This cap closes the encoder end of an actuator's gear housing to IP54. Its datum is the floor of a round recess, 61.5 mm across and 7 mm deep, on which a sponge gasket is squeezed to 1.3 mm. Two M6 socket screws, 23 mm either side of centre and 1 mm below it, pass through the cap on their way to a motor beyond the housing; they clamp hard on steel spacers, 10 mm across and 3.5 mm long, under 12 mm washers. The cap also carries a 1.6 mm thick encoder board, its inner face 11.5 mm from the datum, on three 2.9 mm tapping screws at 19 mm radius, one at the top and two 35° either side of the bottom. A 4.4 mm lead leaves downward at 12.5 mm, through a grommet for a 1.5 mm panel. 3,000 are made yearly.

Plastic creeps under a screw, so the clamping force must bypass it. The wall is 2.2 mm: with 1.3 mm of gasket that equals the spacer's 3.5 mm. The washers overlap the 10.2 mm holes by 0.9 mm and hold the cap down against nothing more than the sponge.

The screw heads lie in two notches of 7.2 mm radius that flare outward, which gives washer and key free access and keeps the heads outside the sealed room. Three bosses rise from the inner floor to the board, with pilot holes for its screws.

The cap is moulded in PA6-GF30, 61.2 mm across at the mouth and 59 mm at the end, so the taper serves as draft. One slide forms the lead's hole, where the wall is recessed to 1.5 mm for the grommet.

The model, in build123d:

```python
"""End cap. z = 0 is its mouth, on the squeezed gasket, 1.3 mm outside the datum; z points away from the housing and y up.

RECESS_Y, CAP_Y, CAP_CABLE_Y and ENCODER_Y are places along the cap's axis, where the datum is -28 and outward is negative.
"""

from build123d import *

RECESS_Y = -28
TIE_X = 23
TIE_DROP = 1  # of the two M6 screws, below the cap's centre
TIES = [(x, -TIE_DROP) for x in (-TIE_X, TIE_X)]
BOARD_T = 1.6
BOSS_D = 6
PILOT_D = 2.5
MOULD_DRAFT, ROOT = 1, 0.5  # of the mouldings; the radius at a boss's root
CAP_GASKET_FITTED = 1.3
CAP_Y, CAP_L, CAP_D, CAP_END_D, CAP_EDGE, CAP_WALL = RECESS_Y - CAP_GASKET_FITTED, 21.5, 61.2, 59, 4.5, 2.2
NOTCH_R, NOTCH_FLARE, NOTCH_EDGE = 7.2, 14, 0.6
CAP_BOSS_R, CAP_BOSS_ANGLES, CAP_CABLE_Y = 19, (90, 235, 305), -40.5
SPACER_D = 10
ENCODER_Y = -39.5
GROMMET_HOLE = 6
GROMMET_LIP = 1.5
GROMMET_PANEL = 1.5
GROMMET_SEAT_D = 10
UP = (Align.CENTER, Align.CENTER, Align.MIN)


def polar(radius, degrees):
    return Vector(radius, 0).rotate(Axis.Z, degrees)


def rod(d, z0, z1, mode=Mode.ADD):
    with Locations((0, 0, z0)):
        Cylinder(d / 2, z1 - z0, align=UP, mode=mode)


def bore(d, z0, z1):
    rod(d, z0, z1, Mode.SUBTRACT)


def cone(d0, d1, z0, z1, mode=Mode.ADD):
    with Locations((0, 0, z0)):
        Cone(d0 / 2, d1 / 2, z1 - z0, align=UP, mode=mode)


def drafted(outline, z0, z1, angle=MOULD_DRAFT, mode=Mode.ADD):
    """An extrusion of an outline that narrows by the draft angle on its way from z0 to z1."""
    start = Plane((0, 0, z0), z_dir=(0, 0, z1 - z0))
    prisms = [Solid.extrude(Pos(0, 0, z0) * face, (0, 0, z1 - z0)) for face in outline.faces()]
    add([p.draft([f for f in p.faces() if abs(f.normal_at().Z) < 0.5], start, angle) for p in prisms], mode=mode)


def rims(builder, *places):
    """The circular edges at the given (diameter, z)."""
    circles = builder.edges().filter_by(GeomType.CIRCLE)
    return [e for e in circles if any(abs(e.radius - d / 2) < 1e-3 and abs(e.arc_center.Z - z) < 1e-3 for d, z in places)]


def between(builder, one, other):
    """The edges along which the faces that pass one test meet those that pass the other."""
    edges = [{e for face in builder.faces().filter_by(test) for e in face.edges()} for test in (one, other)]
    return [e for e in builder.edges() if e in edges[0] and e in edges[1]]


def grommet_seat():
    bore(GROMMET_HOLE, -GROMMET_PANEL - 0.5, 0)
    bore(GROMMET_SEAT_D, 0, GROMMET_LIP)


def notch_outlines(grow=0.0):
    """The two flared notches in which the tie screws' heads lie."""
    r, reach = NOTCH_R + grow, 16
    start = polar(r, 90 + NOTCH_FLARE) + Vector(TIE_X, 0)
    end = start + polar(reach, NOTCH_FLARE)
    with BuildSketch() as notches:
        with BuildLine():
            ThreePointArc(start, (TIE_X - r, 0), (start.X, -start.Y))
            Polyline(start, end, (end.X, -end.Y), (start.X, -start.Y))
        make_face()
        mirror(about=Plane.YZ)
    return Pos(0, -TIE_DROP) * notches.sketch


def cap_body(wall):
    """The cap's outside, or with a wall the room in it."""
    top, d = CAP_L - wall, CAP_END_D - 2 * wall
    with BuildPart() as body:
        cone(CAP_D - 2 * wall, d, 0, top)
        fillet(rims(body, (d, top)), CAP_EDGE - wall)
        floor = 0 if wall else CAP_WALL
        drafted(notch_outlines(wall), floor, CAP_L + 1, -MOULD_DRAFT, Mode.SUBTRACT)
        if not wall:
            above = lambda face: face.center().Z > CAP_WALL + 1
            notch = lambda face: above(face) and face.center().Z < CAP_L - CAP_EDGE and abs(face.center().Y) < 2 * NOTCH_R
            fillet(between(body, notch, lambda face: above(face) and not notch(face)), NOTCH_EDGE)
    return body.part


CAP_HOLE = Plane((0, -CAP_D / 2 + (CAP_D - CAP_END_D) / 2 * (CAP_Y - CAP_CABLE_Y) / CAP_L, CAP_Y - CAP_CABLE_Y), x_dir=(1, 0, 0), z_dir=(0, -1, 0)).offset(GROMMET_PANEL - CAP_WALL)

seat = CAP_Y - ENCODER_Y + BOARD_T
with BuildPart() as cap:
    add(cap_body(0))
    add(cap_body(CAP_WALL), mode=Mode.SUBTRACT)
    with Locations(*TIES):
        bore(SPACER_D + 0.2, 0, CAP_WALL)
    with Locations(*[polar(CAP_BOSS_R, a) for a in CAP_BOSS_ANGLES]):
        cone(BOSS_D, BOSS_D + 0.4, seat, CAP_L - CAP_WALL)
        bore(PILOT_D, seat, CAP_L - CAP_WALL)
    fillet(rims(cap, (BOSS_D + 0.4, CAP_L - CAP_WALL)), ROOT)
    with Locations(CAP_HOLE):
        grommet_seat()

result = cap.part
```
